At the end of a plucking arm, a hub carries the gripper under the forearm. Datum: the wrist's axis on the forearm's underside, z up.

Above the hub is a thrust bearing, 35 × 52 × 12, sunk 1 mm into the forearm. A 30 mm spindle comes down to z = -2.5, with four M4 bolts at radius 11, on the axes, and two 4 mm spring pins at radius 10.5, at 45° and 225°, that reach z = -14.

The gripper's flange, 66 mm across, bolts on at z = -19.5 with M4 screws at (±15, ±15) and locating pins of 4 mm at (21, 0) and (0, 21).

A home switch lies against the forearm, 6.4 mm thick, its body 36.2 mm from the axis and its holes 43.5. It trips at 9.1 mm from the holes, bottoms at 8.3, and must be pressed at 340°.

Torque 1.2 N m, tilting about 1.7 N m. Five a year, kept light.

The switch decides the outline. Its body comes within 36.2 mm of the axis, so the hub has a neck of 32 mm radius beside it. Below z = -11.5, clear of the switch and its screw heads, it widens to 38 mm and covers the gripper's flange.

The neck still leaves 5.6 mm of wall round the thrust bearing's pocket. A cam on it reaches radius 35, which is 8.5 mm from the switch's holes: past the trip point and short of the end.

The loads are small. The pins carry 1.2/(2 × 0.0105) = 57 N each, so printed PETG is ample and light. The bearing rests on an 8.5 mm floor round a 35 mm spigot. The spindle's socket is 0.9 mm deeper than the spindle, so the bolts preload the bearings. Hexagonal traps hold their nuts from below, and threaded inserts take the gripper's screws. It is printed with the pocket up.

CAD program (FreeCAD, mm):

```python
"""Wrist coupler."""

import math
import FreeCAD as App
import Part
from FreeCAD import Vector

LEAD_IN, PRESS = 0.5, 0.06
CLEAR = {2.2: 2.6, 2.9: 3.4, 3: 3.4, 4: 4.5, 5: 5.5, 8: 8.4}
INSERT_L = {3: 4, 4: 6, 5: 7}  # heat-set inserts, 1 wider than their thread
WRIST_RANGE = 160
FLANGE_PIN = (4, 10)  # two spring pins place each flange of the arm, one way round only
GRIP_PINS = [(21, 0), (0, 21)]
LINK_R = 38
CAM_H = 3
CAM_DWELL, CAM_RAMP = 6, 12  # degrees each way
JOINT_PLATE = 10
WASHER_RECESS = 1
JOINT_BORE = 12
JOINT_BOLT_R = 11
JOINT_GAP = 0.9
JOINT_PIN, JOINT_PIN_R, JOINT_PIN_TOP = (4, 24), 10.5, 10
ELBOW = {"radial": (30, 42), "thrust": (35, 52, 12), "coupler": 19.5, "nut": 11.5}  # the wrist too
WRIST_NECK_R = 32
WRIST_NECK_H = 11.5
GRIP_BOLTS = [(x, y) for x in (-15, 15) for y in (-15, 15)]
MIDDLE = [(0, 0)]
ORIGIN, Z = Vector(0, 0, 0), Vector(0, 0, 1)


def polar(r, angle):
    return r * math.cos(math.radians(angle)), r * math.sin(math.radians(angle))


def ring_of(r, count, start=0):
    return [polar(r, start + 360 * k / count) for k in range(count)]


def boss(d, lo, hi):
    return Part.makeCylinder(d / 2, hi - lo, Vector(0, 0, lo))


def holes(d, lo, hi, spots=MIDDLE):
    return [boss(d, lo, hi).translated(Vector(x, y, 0)) for x, y in spots]


def polygon(points):
    return Part.Face(Part.makePolygon(points + points[:1]))


def pad(sketch, lo, hi):
    """Extrudes a sketch, or a list of corners, along z."""
    face = polygon([Vector(x, y, 0) for x, y in sketch]) if isinstance(sketch, list) else sketch
    return face.translated(Vector(0, 0, lo)).extrude(Vector(0, 0, hi - lo))


def turned(profile):
    """Revolves corners (radius, z) about z."""
    return polygon([Vector(r, 0, z) for r, z in profile]).revolve(ORIGIN, Z, 360)


def seat(d, mouth, floor):
    """A bore along z with a lead-in at its mouth."""
    return turned([(0, mouth), (d / 2 + LEAD_IN, mouth), (d / 2, mouth + math.copysign(LEAD_IN, floor - mouth)), (d / 2, floor), (0, floor)])


def insert_holes(size, mouth, spots, deep=3):
    return holes(size + 1, mouth, mouth + INSERT_L[size] + deep, spots)


def pin_holes(mouth, spots):
    """For one half of each flange pin."""
    return [seat(FLANGE_PIN[0], mouth, mouth + (FLANGE_PIN[1] + 1) / 2).translated(Vector(x, y, 0)) for x, y in spots]


def hexagon(flats):
    return ring_of(flats / math.sqrt(3), 6)


def sector(radii, start, end):
    inner, outer = ([Vector(*polar(r, a), 0) for a in (start, (start + end) / 2, end)] for r in radii)
    return Part.Face(Part.Wire([
        Part.Arc(*inner).toShape(),
        Part.LineSegment(inner[2], outer[2]).toShape(),
        Part.Arc(*outer[::-1]).toShape(),
        Part.LineSegment(outer[0], inner[0]).toShape(),
    ]))


def thrust_faces(joint):
    """Where the two thrust bearings bear on the coupler and on the pulley."""
    return WASHER_RECESS - joint["thrust"][2], JOINT_PLATE - WASHER_RECESS + joint["thrust"][2]


JOINT_PINS = ring_of(JOINT_PIN_R, 2, 45)  # spring pins: they carry the torque from the spindle to the coupler


def coupler_features(body, joint, cam_r, cam_angle):
    """Pocket and spigot for the thrust bearing, socket for the spindle, nut traps, and the home switch's cam."""
    (bore, outside, _), floor = joint["thrust"], thrust_faces(joint)[0]
    cam = [pad(sector((cam_r - 1, cam_r + CAM_H), cam_angle - CAM_DWELL, cam_angle + CAM_DWELL), -17, -JOINT_GAP)]
    for side in (-1, 1):
        edge = cam_angle + side * CAM_DWELL
        cam.append(pad([polar(cam_r - 1, edge), polar(cam_r + CAM_H, edge), polar(cam_r - 0.5, edge + side * CAM_RAMP)][::side], -17, -JOINT_GAP))
    body = body.multiFuse(cam).removeSplitter()
    body = body.cut(holes(outside + 0.8, floor, 0))
    spigot = (bore + PRESS) / 2
    body = body.fuse(turned([(0, floor), (spigot, floor), (spigot, 0.3), (spigot - LEAD_IN, 0.8), (0, 0.8)])).removeSplitter()
    body = body.cut(seat(joint["radial"][0] + 0.5, 0.8, -3.4))  # clear of the spindle's end, so that the bolts preload the thrust bearings
    body = body.cut(holes(JOINT_PIN[0], JOINT_PIN_TOP - JOINT_PIN[1] - 1, 0, JOINT_PINS))
    body = body.cut(holes(JOINT_BORE, -joint["coupler"], 0))
    body = body.cut(holes(CLEAR[4], -joint["coupler"], 0, ring_of(JOINT_BOLT_R, 4)))
    nut = pad(hexagon(7.2), -joint["coupler"], -joint["nut"]).rotated(ORIGIN, Z, 30).translated(Vector(JOINT_BOLT_R, 0, 0))
    return body.cut([nut.rotated(ORIGIN, Z, 90 * k) for k in range(4)])


coupler = boss(2 * WRIST_NECK_R, -WRIST_NECK_H, -JOINT_GAP)
coupler = coupler.fuse(boss(2 * LINK_R, -ELBOW["coupler"], -WRIST_NECK_H))
coupler = coupler_features(coupler, ELBOW, WRIST_NECK_R, 180 + WRIST_RANGE)
coupler = coupler.cut(insert_holes(4, -ELBOW["coupler"], GRIP_BOLTS, deep=1))
coupler = coupler.cut(pin_holes(-ELBOW["coupler"], GRIP_PINS))

result = coupler.removeSplitter()
Part.show(result)
```
